This is the sliding front rim of a round 3.6 kg cleaning robot that runs at 0.3 m/s; it must feel knocks from ahead and aslant. Datum: robot's centre, front -y, z from the floor. The fixed body behind has radius 165 up to a 3 mm deck with its top at z 73. Windows in the deck at (±118.5, -100) and (±148.5, -44.5) let 4 mm pegs move 4 back and 1.7 sideways. The lid above has radius 160, its edge at z 75.7, and is lifted by a finger at the front. The rear rim starts at (±160, 6.4), slanting back 25° outward. Springs push at (±58, -159), z 41 to 52; switch levers wait at (±76, -150), z 31 to 37. Sensors at z 59 need 26 x 11 openings in front and at the right, y -24. A strip closes the underside at z 22.5, fixed at radius 171.9, 12, 42 and 70° each side of the front. Stay within radius 180. Yearly need: 500,000.

A knock brings ½ x 3.6 x 0.3² = 0.16 J, so I want a tough skin that gives a little: ABS, injection moulded, with a wall of about 3 mm. A low band at radius 175 stands proud and touches furniture first.

The inside lies near radius 171. After 4 mm of travel it is still about 2 mm clear of the body. On top, a flange 1.9 mm thick runs in under the lid to radius 157 and carries the four pegs on small tabs. The rim outside the lid begins at radius 165, which leaves 1 mm at full travel. A notch about 32 mm wide in the flange lets a finger under the lid.

The ends slant at 25° like the rear rim and keep a gap wider than the travel. Ribs inside meet the springs and switch levers, and six round ones take the strip's screws. The two sensor openings run straight along y and x, so one slide in the mould forms each.

CAD program (FreeCAD, mm):

```python
"""Bumper."""

import math
import FreeCAD as App
import Part
from FreeCAD import Vector

WALL = 3  # shells
DRAFT = 1  # degrees, walls
RIB_DRAFT = 0.6  # degrees, ribs, bosses and bores
SHUT_OFF = 3  # degrees, edges of windows on which cavity and core close
COVE = 1.2
SUNK = (2.2, 8, 4.4, 1.1)
R_BAND = 175  # the bumper's low band
R_BODY = 174
R_FRONT = 165  # the body behind the bumper
R_RIDGE = 168.5
R_TOP = 160  # lid and rear panel
BUMPER_END = -1.9
END_SLANT = 25
NOTCH_W = 32  # finger notch
DECK = 73
TRIM = 75.2
RIDGE = 77.7
CEILING = DECK - WALL
SENSOR_Z = 59  # infrared windows

ORIGIN, X_AXIS, Z_AXIS = Vector(0, 0, 0), Vector(1, 0, 0), Vector(0, 0, 1)


def polar(r, angle, about=ORIGIN):
    return about + Vector(r * math.cos(math.radians(angle)), r * math.sin(math.radians(angle)), 0)


def both_sides(*places):
    return [Vector(side * x, y, 0) for x, y in places for side in (1, -1)]


WINDOW_ANGLES, WINDOW_L, WINDOW_H = (270, 188), 26, 11
BUMPER_FOOT = 22.5
BUMPER_PEG = 4
BUMPER_PEGS = both_sides((118.5, -100), (148.5, -44.5))
BUMPER_SCREW_R = 171.9
BUMPER_SCREW_ANGLES = [270 + side * angle for angle in (12, 42, 70) for side in (1, -1)]
BUMP_SWITCH_R, BUMP_SWITCH_ANGLES = 158.5, (300, 240)  # the leaves touch ribs of the bumper at rest, and its travel presses them by 3
LEAF_RIB, LEAF_RIB_Y = 58, (-162.2, -158.8)  # the bumper's rib that a leaf bears on; the leaf reaches past it by more than the bumper sways


def outline(*corners):
    """A flat face through the corners; a third value rounds a corner."""
    points = [Vector(corner[0], corner[1], 0) for corner in corners]
    bends = []
    for i, corner in enumerate(corners):
        p = points[i]
        if len(corner) > 2:
            r = corner[2]
            before = (points[i - 1] - p).normalize()
            after = (points[(i + 1) % len(points)] - p).normalize()
            half = before.getAngle(after) / 2
            reach = r / math.tan(half)
            middle = p + (before + after).normalize() * (r / math.sin(half) - r)
            bends.append((p + before * reach, middle, p + after * reach))
        else:
            bends.append((p, None, p))
    edges = []
    for i, (start, middle, end) in enumerate(bends):
        edges.append(Part.LineSegment(bends[i - 1][2], start).toShape())
        if middle is not None:
            edges.append(Part.Arc(start, middle, end).toShape())
    return Part.Face(Part.Wire(edges))


def rect(x0, x1, y0, y1):
    return [(x0, y0), (x1, y0), (x1, y1), (x0, y1)]


def plate(length, width, at=(0, 0)):
    return rect(at[0] - length / 2, at[0] + length / 2, at[1] - width / 2, at[1] + width / 2)


def symmetric(*corners):
    """The corners of an outline, given for x > 0."""
    return [*corners, *[(-x, *rest) for x, *rest in corners[::-1]]]


def link(p, d1, q, d2=None):
    """Two circles and the tangents between them."""
    r1, r2 = d1 / 2, (d2 or d1) / 2
    way = math.degrees(math.atan2(q.y - p.y, q.x - p.x))
    out = math.degrees(math.acos((r1 - r2) / (q - p).Length))
    a, b, c, d = polar(r1, way - out, p), polar(r2, way - out, q), polar(r2, way + out, q), polar(r1, way + out, p)
    return Part.Face(Part.Wire([Part.LineSegment(a, b).toShape(), Part.Arc(b, polar(r2, way, q), c).toShape(),
                                Part.LineSegment(c, d).toShape(), Part.Arc(d, polar(-r1, way, p), a).toShape()]))


def behind(y):
    """All that lies behind the slanted gaps in the rim."""
    far = y + 40 * math.tan(math.radians(END_SLANT))
    return symmetric((R_TOP, y), (R_TOP + 40, far), (R_TOP + 40, 200))


def prism(corners, z0, z1, draft=DRAFT):
    """A convex, anticlockwise polygon extruded from z0 to z1, narrowing on the way by the draft."""
    inset = abs(z1 - z0) * math.tan(math.radians(draft))
    root = [Vector(x, y, z0) for x, y in corners]
    tip = []
    for a, b, c in zip(root[-1:] + root[:-1], root, root[1:] + root[:1]):
        n = Z_AXIS.cross(b - a).normalize()
        m = Z_AXIS.cross(c - b).normalize()
        tip.append(b + (n + m) * (inset / (1 + n.dot(m))) + Vector(0, 0, z1 - z0))
    sides = [[root[i - 1], root[i], tip[i], tip[i - 1]] for i in range(len(root))]
    faces = [Part.Face(Part.makePolygon(points + points[:1])) for points in [root, tip, *sides]]
    solid = Part.Solid(Part.Shell(faces))
    if solid.Volume < 0:
        solid.reverse()
    return solid


def spun(*profile):
    """A profile of (r, z) corners, revolved about z."""
    # The profile stands on the YZ plane, so that the seam lies in the open rear
    face = outline(*profile).rotated(ORIGIN, Vector(1, 1, 1), 120)
    return face.revolve(ORIGIN, Z_AXIS, 360)


def pilot(at, mouth, way, screw, deep=None):
    """The hole for a thread-forming screw, 0.8 d, with a lead-in; way is +1 if it runs up."""
    r, deep = 0.4 * screw[0], deep or screw[1] - 0.5
    hole = spun((0, 0), (r + 0.35, 0), (r, way * 0.5), (r - 0.01 * deep, way * deep), (0, way * deep))
    return hole.translated(at + Vector(0, 0, mouth))


BUMP_SWITCH_Z = 31
RIM_TOP = [(R_BODY - 0.45, 73.5), (R_BODY - 1, 75.1, 1), (R_RIDGE, RIDGE + 0.2, 1), (R_FRONT, TRIM)]  # shared with the rear rim
BUMPER_INSIDE, SOFFIT = R_BODY - WALL, DECK + 0.3
BUMPER_LINING = [(165.6, SOFFIT), (R_RIDGE, 75.2, COVE), (BUMPER_INSIDE - 0.6, SOFFIT), (BUMPER_INSIDE + 0.3, BUMPER_FOOT)]


def bumper_relief():
    """Inside the last 3 mm of each end the wall leans, so that the mould's halves close there on a slope."""
    top, foot = BUMPER_INSIDE - 0.7, BUMPER_INSIDE - 0.7 + (SOFFIT - BUMPER_FOOT) * math.tan(math.radians(SHUT_OFF))
    core = spun((0, BUMPER_FOOT), (foot, BUMPER_FOOT), (top, SOFFIT), (0, SOFFIT))
    return core.common(prism(behind(BUMPER_END - 3), BUMPER_FOOT, SOFFIT))


def bumper_window_holes():
    """Each runs along x or y, the way that its slide draws."""
    half = (WINDOW_L - WINDOW_H) / 2
    slot = link(Vector(-half, 0, 0), WINDOW_H, Vector(half, 0, 0)).translated(Vector(0, 0, -6)).extrude(Vector(0, 0, 46))
    holes = []
    for angle in WINDOW_ANGLES:
        hole = slot.rotated(ORIGIN, X_AXIS, -90).rotated(ORIGIN, Z_AXIS, 90 * round(angle / 90) - 90)
        holes.append(hole.translated(polar(R_BODY - 1.8, angle) + Vector(0, 0, SENSOR_Z)))
    return holes


def make_bumper():
    bumper = spun((R_BAND, BUMPER_FOOT), (R_BAND - 0.15, 33), (R_BODY - 0.05, 34), *RIM_TOP, (157, TRIM), (157, SOFFIT), *BUMPER_LINING)
    bumper = bumper.cut(prism(behind(BUMPER_END), 80, BUMPER_FOOT, RIB_DRAFT))
    bumper = bumper.cut(bumper_relief())
    notch = outline(*symmetric((NOTCH_W / 2 + 4, -150), (NOTCH_W / 2 - 2, -164, 2.5)))
    bumper = bumper.cut(notch.translated(Vector(0, 0, DECK)).extrude(Vector(0, 0, TRIM + 1 - DECK)))

    pads = []
    for peg in BUMPER_PEGS:
        tab = link(peg, 8.4, peg * 1.035, 8.6)  # tabs under the lid
        pads.append(tab.translated(Vector(0, 0, SOFFIT)).extrude(Vector(0, 0, TRIM - SOFFIT)))
        pads.append(Part.makeCylinder(BUMPER_PEG / 2, SOFFIT - CEILING + 1, peg + Vector(0, 0, CEILING - 0.5)))

    # Ribs that take the strip's screws, those that the springs bear on, and those that press the switches
    height = 74.6 - BUMPER_FOOT
    rib = Part.makeCone(2.6 - height * math.tan(math.radians(RIB_DRAFT)), 2.6, height, Vector(BUMPER_SCREW_R, 0, BUMPER_FOOT))
    rib = rib.common(Part.makeCylinder(R_BODY - 1, 80))
    pads += [rib.rotated(ORIGIN, Z_AXIS, angle) for angle in BUMPER_SCREW_ANGLES]
    for side in (1, -1):
        pads.append(prism(rect(side * LEAF_RIB - 1.3, side * LEAF_RIB + 1.3, *LEAF_RIB_Y), 75, BUMPER_FOOT + 10, RIB_DRAFT))
    for angle, side in zip(BUMP_SWITCH_ANGLES, (1, -1)):
        rib = prism(plate(2.6, 3.7, (side * 9.4, BUMP_SWITCH_R + 11.7)), 75, BUMP_SWITCH_Z, RIB_DRAFT)
        pads.append(rib.rotated(ORIGIN, Z_AXIS, angle - 90))
    bumper = bumper.multiFuse(pads).removeSplitter()

    for angle in BUMPER_SCREW_ANGLES:
        bumper = bumper.cut(pilot(polar(BUMPER_SCREW_R, angle), BUMPER_FOOT, 1, SUNK))
    for hole in bumper_window_holes():
        bumper = bumper.cut(hole)
    return bumper.removeSplitter()


result = make_bumper()
Part.show(result)
```
